- The fork ends a robot's forearm, carries its wrist and houses two motors.
- Datum: the bend axis, where it crosses the forearm's centreline.
- Forearm tube: its face is 354 mm behind; 72 mm spigot, eight M5 screws on a 92 mm circle, and on the same circle a 5 mm dowel, toward the bearing's side. Four cables come through it.
- Wrist: 86 mm wide. Bent 140° either way, its tool flange reaches 92 mm behind the axis.
- One side: a reducer with a 74 mm pilot and twelve M3 on an 84 mm circle, seated 52 mm from the centreline.
- Other side: a 72 x 12 mm bearing, 55 to 67 mm from the centreline.
- Motors: 60 mm square, 115 mm long, one flange toward each side. Belts set them 140 and 210 mm behind the axis, on plates 68 mm from the centreline.
- Each belt runs under a cover.
- Zero gauge: its pin enters a 4 mm hole in the underside of the bearing's ear, straight below the axis and 55 mm from the centreline.
- Load: 9 kg of wrist and tool; 98 N m peak twist.
- Mass counts. Spatter, dust. 200 a year.

Two ears, a motor room and a round flange in one light piece call for a casting. I use A356, sand cast on its side round two cores: one for the motor room, one for the gap between the ears.

The ears stand 90 mm apart and leave 2 mm on each side of the wrist. The gap ends 98 mm behind the axis, 6 mm clear of the bent tool flange.

The motors lie crosswise, one entered from each side. Their axes are 70 mm apart, so 60 mm flanges pass each other, and a 115 mm motor fits within the room's width. The windows are 66 mm high to let the flanges in.

The side floors at 68 mm carry the motor plates and are sunk 9 mm below the rims at 77 mm, on which the covers seal. A 40 mm hole behind the spigot's seat takes a grommet that grips the cables. Milling from three sides finishes both ears' bores and the rear flange; the zero gauge's hole is reamed from a fourth, from below.

The model, in build123d:

```python
"""Fork. The brief's datum lies at x = 700; x runs forward along the forearm, y toward the reducer's side, z up."""

import math
from functools import cache
from types import SimpleNamespace as Sizes
from build123d import *

WAYS = {"+X": (1, 0, 0), "-X": (-1, 0, 0), "+Y": (0, 1, 0), "-Y": (0, -1, 0), "+Z": (0, 0, 1), "-Z": (0, 0, -1)}
PITCH = {3: 0.5, 4: 0.7, 5: 0.8, 6: 1, 8: 1.25, 10: 1.5, 16: 2, 20: 2.5}  # ISO 261, coarse
CLEAR = {3: 3.4, 4: 4.5, 5: 5.5, 6: 6.6, 8: 9, 10: 11, 16: 18, 20: 22}  # ISO 273, medium, but for M16, whose 17.5 is rounded up
DRILL_POINT = 140
STOCK = 3  # on cast faces that are machined
DRAFT = 1.2
GRIP = 0.02  # comes off the seat of a pressed outer ring: N7


def facing(way, at=(0, 0, 0)):
    """The plane through a point that looks that way."""
    return Plane(at, (0, 1, 0) if way[1] == "X" else (1, 0, 0), WAYS[way])


def polar(radius, angle):
    return radius * math.cos(math.radians(angle)), radius * math.sin(math.radians(angle))


def ring(d, count, start=0):
    """The points of a bolt circle."""
    return [polar(d / 2, start + 360 * k / count) for k in range(count)]


def corners(a, b):
    """The points of a rectangular pattern."""
    return [(a / 2, b / 2), (-a / 2, b / 2), (-a / 2, -b / 2), (a / 2, -b / 2)]


def plain(face, points, d, depth, through=True, sink=None, reamed=False):
    """Drilled or reamed holes; sink is a counterbore's diameter and depth."""
    return Sizes(face=face, points=points, d=d, depth=depth, through=through, sink=sink, reamed=reamed, pitch=None, point=DRILL_POINT)


def tapped(face, points, d, depth, through=False, pitch=None, sink=None, beyond=None, point=DRILL_POINT):
    """Tapped holes; beyond is how far a blind one is drilled past its thread."""
    pitch = pitch or PITCH[d]
    return Sizes(face=face, points=points, d=d, depth=depth, through=through, sink=sink, reamed=False, pitch=pitch, beyond=beyond or 3 * pitch, point=point)


def mark(way, *at):
    """A zero mark. Each joint has one on either side; a gauge with two pins enters both only where the axis is mastered."""
    return plain(facing(way, at), [(0, 0)], 4, 4, through=False, reamed=True)


def seat(face, *steps, lead=0.5):
    """A stepped bore, (diameter, depth) from the mouth inward, with a lead-in chamfer."""
    return Sizes(face=face, steps=steps, lead=lead)


FOREARM_LENGTH = 700
REDUCER_5 = Sizes(name="strain wave reducer, shaft unit 20, 80 to 1, 34 N m, with crossed roller bearing", ratio=80, od=95, flange_t=8, pcd=84, count=12, screw=3, sunk=0,
                  body=74, depth=20, top=16, out=20, output=62, out_pcd=46, out_count=8, out_screw=4, out_thread=8, input=18, grams=(450, 750, 100))
BELT = Sizes(pitch=5, width=9, back=1.168, land=0.572, tooth=((0.58, 1.942), (1.069, 1.608), (1.436, 0.969), (1.8, 0)))  # HTD 5M
PULLEY = Sizes(teeth=24, od=37.05, groove=2.16, mouth=3.25, floor=3.05, face=10.5, flange=42, flange_t=1, hub=27, hub_l=6, bore=14)
TUBE = Sizes(r=38, wall=6, flange_t=10, front=346, front_d=106, front_pcd=92, spigot=72, spigot_h=4, rib=51, rib_t=9)
TUBE_FRONT_HOLES = plain(facing("+X", (TUBE.front, 0, 0)), ring(TUBE.front_pcd, 8, 22.5), CLEAR[5], TUBE.flange_t)
TUBE_DOWEL = plain(TUBE_FRONT_HOLES.face, [(-TUBE.front_pcd / 2, 0)], 5, TUBE.flange_t, reamed=True)
FORK_ROWS = [(354, 47, 46, 41), (370, 60, 46.5, 33), (386, 73, 47.5, 25), (402, 80, 49, 18), (490, 80, 62, 3)]
FORK_ROOM = [(362, 24, 24, 20), (382, 48, 38, 26), (410, 58, 42, 16), (450, 58, 48, 10), (492, 58, 54, 10), (594, 58, 54, 10)]
EAR_R, EAR_IN, FORK_SIDE, FORK_FLOOR, CROTCH = 62, 45, 77, 68, 602
FORK_WINDOW = (456, 592, 33)
COVER = Sizes(r=60, tip=408, tip_half=24, knee=497, rim=9.5, high=27, wall=4, face_tip=452, face_in=14, seat=6, notch=8)
COVER_NOTCHES = [(755, 0, 0), (413, 0, 180)] + [(x, side * z, side * way) for x, z, way in ((700, 55, 90), (600, 55, 90), (510, 55, 90), (445, 33.5, 113)) for side in (1, -1)]  # screws, and the way out
COVER_SCREWS = [notch[:2] for notch in COVER_NOTCHES]
BELT_5_TEETH, BELT_6_TEETH = 80, 108
MOTOR_5_X, MOTOR_6_X = [FOREARM_LENGTH - (teeth - PULLEY.teeth) * BELT.pitch / 2 for teeth in (BELT_5_TEETH, BELT_6_TEETH)]
MOTOR_PLATE = Sizes(t=5, outline=[(-33, -27, 4), (2, -45, 4), (33, -45, 4), (33, 45, 4), (2, 45, 4), (-33, 27, 4)], screws=[(x, y) for x in (9, 24) for y in (39, -39)], slot=4)
SEAT_5 = 52
FORK_WAY = 40  # for the grommet that grips the cables of motors 5 and 6
FORK_SEAT = seat(facing("-X", (TUBE.front, 0, 0)), (TUBE.spigot, TUBE.spigot_h + 1), (FORK_WAY, FORK_ROOM[0][0] - TUBE.front + 1))
FORK_HOLES = tapped(FORK_SEAT.face, TUBE_FRONT_HOLES.points, 5, 12)
FORK_DOWEL = plain(FORK_SEAT.face, TUBE_DOWEL.points, 5, 8, through=False, reamed=True)
FORK_MARK = mark("-Z", FOREARM_LENGTH, -EAR_IN - 10, 1 - EAR_R)
CASE_5_ROOM = seat(facing("+Y", (FOREARM_LENGTH, FORK_FLOOR, 0)), (REDUCER_5.od + 2, FORK_FLOOR - SEAT_5), lead=0)
CASE_5_SEAT = seat(facing("+Y", (FOREARM_LENGTH, SEAT_5, 0)), (REDUCER_5.body, SEAT_5 - EAR_IN))
CASE_5_HOLES = tapped(CASE_5_SEAT.face, ring(REDUCER_5.pcd, REDUCER_5.count, 15), 3, SEAT_5 - EAR_IN, through=True)
SUPPORT_BEARING = (50, 72, 12)
SUPPORT_SEAT = seat(facing("-Y", (FOREARM_LENGTH, -FORK_FLOOR, 0)), (SUPPORT_BEARING[1] - GRIP, FORK_FLOOR - EAR_IN))
COVER_HOLES = {way: tapped(facing(way, (0, side * FORK_SIDE, 0)), COVER_SCREWS, 4, 11) for way, side in (("+Y", 1), ("-Y", -1))}
PLATE_HOLES = {way: tapped(facing(way, (x, side * FORK_FLOOR, 0)), MOTOR_PLATE.screws, 4, 10, through=True) for way, side, x in (("+Y", 1, MOTOR_5_X), ("-Y", -1, MOTOR_6_X))}


def outline(points, at=Plane.XY):
    """A polygon as a face; a point's third number is the radius of its corner."""
    ends, edges = [], []
    for before, here, after in zip(points[-1:] + points[:-1], points, points[1:] + points[:1]):
        corner = Vector(*here[:2])
        back, on = [(Vector(*p[:2]) - corner).normalized() for p in (before, after)]
        radius, half = here[2] if len(here) > 2 else 0, math.radians(back.get_angle(on)) / 2
        run = radius / math.tan(half)
        ends.append((corner + back * run, corner + (back + on).normalized() * (radius / math.sin(half) - radius) if radius else None, corner + on * run))
    for (start, middle, end), following in zip(ends, ends[1:] + ends[:1]):
        if middle is not None:
            edges.append(Edge.make_three_point_arc(start, middle, end))
        if (following[0] - end).length > 1e-6:
            edges.append(Edge.make_line(end, following[0]))
    face = Face(Wire(edges))
    return at.location * (face if face.normal_at().Z > 0 else -face)


def pad(middle, size, radius, at=Plane.XY):
    """A rectangle with round corners."""
    return outline([(middle[0] + x, middle[1] + y, radius) for x, y in corners(*size)], at)


def disc(middle, d, at=Plane.XY):
    return at.location * Pos(*middle) * Face(Wire.make_circle(d / 2))


def turn(at, points, mode=Mode.ADD):
    """Revolves (radius, height) points about the normal of a plane."""
    revolve(outline(points, Plane(at.origin, at.x_dir, -at.y_dir)), Axis(at.origin, at.z_dir), mode=mode)


@cache
def tangent(angle):
    return math.tan(math.radians(angle))


def drafted(face, ahead, behind=0, edge=0):
    """A cast lump that narrows both ways from its outline on the parting, with rounded edges at its ends."""
    normal = face.normal_at()
    with BuildPart(mode=Mode.PRIVATE) as lump:
        for side, length in ((face, ahead), (-face, behind)):
            if length:
                extrude(side, length, taper=DRAFT)
        if edge:
            fillet([e for f in lump.faces().filter_by(Axis((0, 0, 0), normal)) if abs((f.center() - face.center()).dot(normal)) > edge for e in f.edges()], edge)
    return lump.part


def section(at, u0, u1, v0, v1, radius):
    """A cast section: widest in v on the parting u = 0, drafted toward u0 and u1."""
    a, b = abs(u0) * tangent(DRAFT), abs(u1) * tangent(DRAFT)
    return outline([(0, v0), (u1, v0 + b, radius), (u1, v1 - b, radius), (0, v1), (u0, v1 - a, radius), (u0, v0 + a, radius)], at)


def places(holes, lift=0):
    """Where the holes of a pattern open, lifted along their axis."""
    return [holes.face.location * Pos(x, y, lift) for x, y in holes.points]


def drilled_depth(holes):
    """How far a blind hole's drill goes at its full diameter."""
    return holes.depth + (holes.beyond if holes.pitch else 0.6 * holes.reamed)


def pilot_drill(holes):
    return round(holes.d - (holes.pitch or (0.2 if holes.d <= 13 else 0.5) * holes.reamed), 1)


def hole_shape(holes):
    r, mouth = holes.d / 2, 1 if holes.sink else 0
    points = [(0, mouth)] + ([(holes.sink[0] / 2, mouth), (holes.sink[0] / 2, -holes.sink[1]), (r, -holes.sink[1])] if holes.sink else [(r, 0)])
    if holes.through:
        points += [(r, -holes.depth - 0.2), (0, -holes.depth - 0.2)]
    else:
        small, deep = pilot_drill(holes) / 2 if holes.pitch or holes.d > 13 else r, drilled_depth(holes)
        points += [(r, -holes.depth), (small, -holes.depth)] * (small < r) + [(small, -deep), (0, -deep - small / tangent(holes.point / 2))]
    return Solid.revolve(outline(points, Plane.XZ), 360, Axis.Z)


def drill(*patterns):
    add([place * shape for holes, shape in zip(patterns, map(hole_shape, patterns)) for place in places(holes)], mode=Mode.SUBTRACT)


def seat_shape(s):
    first = s.steps[0][0] / 2
    points, top = [(0, 1), (first + s.lead, 1)] + [(first + s.lead, 0)] * bool(s.lead), s.lead
    for d, depth in s.steps:
        points += [(d / 2, -top)] * bool(top) + [(d / 2, -depth)] * (depth > top)
        top = depth
    return s.face.location * Solid.revolve(outline(points + [(0, -top)], Plane.XZ), 360, Axis.Z)


def bore(*seats):
    add([seat_shape(s) for s in seats], mode=Mode.SUBTRACT)


SIDE_VIEW = Plane.XZ  # x and z; the casting is drawn along y
ALONG = facing("+X")  # the forearm's centreline


def cover_outline(at, inset=0, tip=None):
    """The belt cover's shape, drawn in by an inset; its pointed end may be cut back further."""
    c = COVER
    rise = (c.r - c.tip_half) / (c.knee - c.tip)
    tip, r = tip or c.tip + inset, c.r - inset
    half = c.tip_half + rise * (tip - c.tip) - inset * math.hypot(1, rise)
    knee, end, corner = tip + (r - half) / rise, FOREARM_LENGTH + r, max(21 - inset, 10)
    return outline([(tip, -half, corner), (knee, -r, 60 - inset), (end, -r, r), (end, r, r), (knee, r, 60 - inset), (tip, half, corner)], at)


def hull(rows):
    return Solid.make_loft([section(ALONG.offset(x), -wide, wide, -high, high, radius).outer_wire() for x, wide, high, radius in rows])


@cache
def fork_blank():
    """The fork's outside as cast, before the gap between its ears; it is drawn along y."""
    with BuildPart() as blank:
        add([hull(FORK_ROWS[:-1]), hull(FORK_ROWS[-2:])])
        start, end = FORK_ROWS[-1][0], FOREARM_LENGTH + EAR_R
        ears = drafted(outline([(start - 20, -EAR_R), (end, -EAR_R, EAR_R), (end, EAR_R, EAR_R), (start - 20, EAR_R)], SIDE_VIEW), FORK_SIDE + STOCK, FORK_SIDE + STOCK)
        add(ears.split(ALONG.offset(start)))
        turn(ALONG, [(0, TUBE.front - STOCK), (TUBE.front_d / 2, TUBE.front - STOCK), (TUBE.front_d / 2, TUBE.front + 16, 4), (40, TUBE.front + 24), (0, TUBE.front + 24)])
        for way, side in (("+Y", 1), ("-Y", -1)):
            add(drafted(-cover_outline(facing(way, (0, side * (FORK_SIDE + STOCK + 2), 0)), COVER.rim + 2), FORK_SIDE + 2 - FORK_FLOOR), mode=Mode.SUBTRACT)
    return blank.part


@cache
def fork_rooms():
    """The cores: the motor room with its windows, and the gap between the ears with their bores."""
    reach = FORK_FLOOR + STOCK + 1
    with BuildPart() as motors:
        loft([pad((0, 0), (2 * wide, 2 * high), radius, ALONG.offset(x)) for x, wide, high, radius in FORK_ROOM], ruled=True)
        extrude(disc((0, 0), FORK_WAY - 2 * STOCK, ALONG.offset(TUBE.front - STOCK - 1)), 24)
        start, end, half = FORK_WINDOW
        extrude(pad(((start + end) / 2, 0), (end - start, 2 * half), 4, SIDE_VIEW), reach, both=True)
    with BuildPart() as gap:
        extrude(pad((CROTCH + 100, 0), (200, 2 * EAR_IN), 6), EAR_R + 5, both=True)
        extrude(disc((FOREARM_LENGTH, 0), SUPPORT_BEARING[1] - 2 * STOCK, SIDE_VIEW), reach, both=True)
    return motors.part, gap.part


with BuildPart() as fork:
    add(fork_blank())
    add(fork_rooms(), mode=Mode.SUBTRACT)
    split(bisect_by=ALONG.offset(TUBE.front))
    for way, side in (("+Y", 1), ("-Y", -1)):
        split(bisect_by=facing(way, (0, side * FORK_SIDE, 0)), keep=Keep.BOTTOM)
        extrude(cover_outline(facing(way, (0, side * FORK_FLOOR, 0)), COVER.rim), FORK_SIDE - FORK_FLOOR, mode=Mode.SUBTRACT)
    bore(FORK_SEAT, CASE_5_ROOM, CASE_5_SEAT, SUPPORT_SEAT)
    drill(FORK_HOLES, FORK_DOWEL, FORK_MARK, CASE_5_HOLES, *COVER_HOLES.values(), *PLATE_HOLES.values())

result = fork.part
```
